The steel front plate of a switch has to be tied to the earth bar on its side so that it can't become live, though no load current flows here. One end goes under an M8 bolt on the bar's upright outer face, which is the datum. The other goes under an M8 plate screw 275 mm further forward, 32 mm higher and 18 mm inboard of that face, clamped in a 2 mm gap between the plate's back and a brass insert, square to the bar; indoor air, 600 a year.

The two clamped faces stand at right angles, so the strap needs one bend; the 32 mm rise can be cut into the flat shape. That makes it a laser-cut copper strip, bent once and tinned against tarnish in the joints.

The gap behind the plate sets the thickness at 2 mm. The width is 20 mm, so 5.5 mm of copper stays on either side of each 9 mm hole, and the strap has 40 mm² between them, enough for a bond without load current.

Both ends run level for 30 mm, so each bolt sits on a straight piece. Between them the strap climbs 32 mm in 215, a slope of 8.5°. The bend has an inside radius of 2 mm, equal to the thickness, and turns a short tab inboard with its hole 18 mm from the bar's face. The corners of the end on the bar are rounded to 5 mm.

The model, in CadQuery:

```python
"""Bonding strap. Runs from the first earth bolt, which is its origin, up to a screw of the end plate."""

import cadquery as cq

POLE_PITCH = 350
BODY_L = 1250
FRONT_X = -BODY_L / 2
EARTH_OUT_Y = 144
EARTH_H = -20
BAR_T = 10
STRAP_W, STRAP_T, STRAP_BEND_R = 20, 2, 2  # bonds the end plate to the bar
STRAP_LEVEL, STRAP_CORNER = 30, 5  # its ends run level
PLATE_SCREWS = ((136, 12), (-81, 16), (0, -58))  # y and height
CLEAR = {4: 4.5, 6: 6.6, 8: 9}
STRAP_RUN, STRAP_RISE, STRAP_TAB = -POLE_PITCH - FRONT_X, PLATE_SCREWS[0][1] - EARTH_H, EARTH_OUT_Y + BAR_T - PLATE_SCREWS[0][0]  # between its holes


def strap_outline(end):
    """The bonding strap from the side, as (x, rise), from its bolt's end to that x."""
    half, low, high = STRAP_W / 2, -STRAP_LEVEL, STRAP_LEVEL - STRAP_RUN
    return [(half, -half), (half, half), (low, half), (high, STRAP_RISE + half), (end, STRAP_RISE + half),
            (end, STRAP_RISE - half), (high, STRAP_RISE - half), (low, -half)]


tip, inner = -STRAP_TAB - STRAP_W / 2, STRAP_T - STRAP_RUN
side = (
    cq.Workplane("XZ")
    .polyline(strap_outline(-STRAP_RUN - STRAP_T)).close()
    .extrude(STRAP_TAB + STRAP_W, both=True)
    .edges("|Y and >X").fillet(STRAP_CORNER)
)
part = (
    cq.Workplane("XY")
    .polyline([(STRAP_W, 0), (STRAP_W, STRAP_T), (-STRAP_RUN, STRAP_T), (-STRAP_RUN, tip), (inner, tip), (inner, 0)]).close()
    .extrude(STRAP_RISE + STRAP_W, both=True)
    .edges(cq.selectors.NearestToPointSelector((-STRAP_RUN, STRAP_T, 0))).fillet(STRAP_BEND_R + STRAP_T)
    .edges(cq.selectors.NearestToPointSelector((inner, 0, 0))).fillet(STRAP_BEND_R)
    .intersect(side)
    .copyWorkplane(cq.Workplane("XZ", origin=(0, STRAP_T, 0)))
    .circle(CLEAR[8] / 2).cutBlind(STRAP_T)
    .copyWorkplane(cq.Workplane("YZ", origin=(-STRAP_RUN, -STRAP_TAB, STRAP_RISE)))
    .circle(CLEAR[8] / 2).cutBlind(STRAP_T)
)

result = part
```
